An open length of toothed belt, 20 mm wide with 5 mm pitch, drives a slider. Both its ends lie teeth down in matching grooves on the slider's bed and meet in the middle. Design the piece that holds them there against a pull of up to 900 N. From the middle of the bed, four M5 screws stand at 16 to each side and 21 each way along the belt. Other screws, with washers 9 across, stand at 57 along. The bed is 44 wide between two walls, and a fixed cover passes 18.7 above it. The belt's back is 1.7 thick over the bed. 600 pieces a year are needed.

The teeth carry the pull, so the clamp only has to keep them from climbing out of their grooves. Length therefore matters most. The washers at 57 reach in to 52.5, so I make the plate 104 long. That covers ten teeth of each end: 900 / 10 = 90 N a tooth.

It is 42 wide, 1 clear of each wall. A groove 21 wide and 1.6 deep runs along the underside. The belt's back is 1.7, so it is pinched by 0.1 before the plate meets the bed; the screws can then be tightened fully without crushing the cords.

The ends stand 31 beyond the screws, so the plate is 8.6 thick to press there too. With 5 mm screw heads it stays 5 under the cover. It is milled from 6061 in two set-ups and anodised.

The model, in FreeCAD:

```python
"""Belt clamp. Presses ten teeth of each end of a belt into a slider's grooves. Its screw places are those of the inner screws of two guide blocks under the slider, from BLOCKS and Y_BLOCK_V. The belt runs along y, and the bed is at z = 0."""

import FreeCAD as App
import Part
from FreeCAD import Vector

SIDES = (-1, 1)
CLEAR = {3: 3.4, 4: 4.5, 5: 5.5, 6: 6.6, 8: 9, 12: 13}
BELT_W = 20
BELT_T = 1.7
CLAMP_SIZE = (42, 104, 8.6)
Y_BLOCK_V = 39
BLOCKS = {20: (44, 78, 30, 16, 18), 15: (34, 62, 28, 13, 13)}


def block(x, y, z):
    """A box between two values on each axis."""
    return Part.makeBox(x[1] - x[0], y[1] - y[0], z[1] - z[0], Vector(x[0], y[0], z[0]))


def boss(d, length, points):
    """Round bosses that start at the points."""
    return [Part.makeCylinder(d / 2, length, Vector(x, y, 0)) for x, y in points]


def about(size, middle=0):
    return middle - size / 2, middle + size / 2


def corners(a, b):
    return [(i * a, j * b) for i in SIDES for j in SIDES]


CLAMP_SCREWS = corners(BLOCKS[20][3], Y_BLOCK_V - BLOCKS[20][4])

width, length, height = CLAMP_SIZE
clamp = block(about(width), about(length), (0, height))
clamp = clamp.cut(block(about(BELT_W + 1), about(length), (0, BELT_T - 0.1)))
for hole in boss(CLEAR[5], height, CLAMP_SCREWS):
    clamp = clamp.cut(hole)

result = clamp.removeSplitter()
Part.show(result)
```
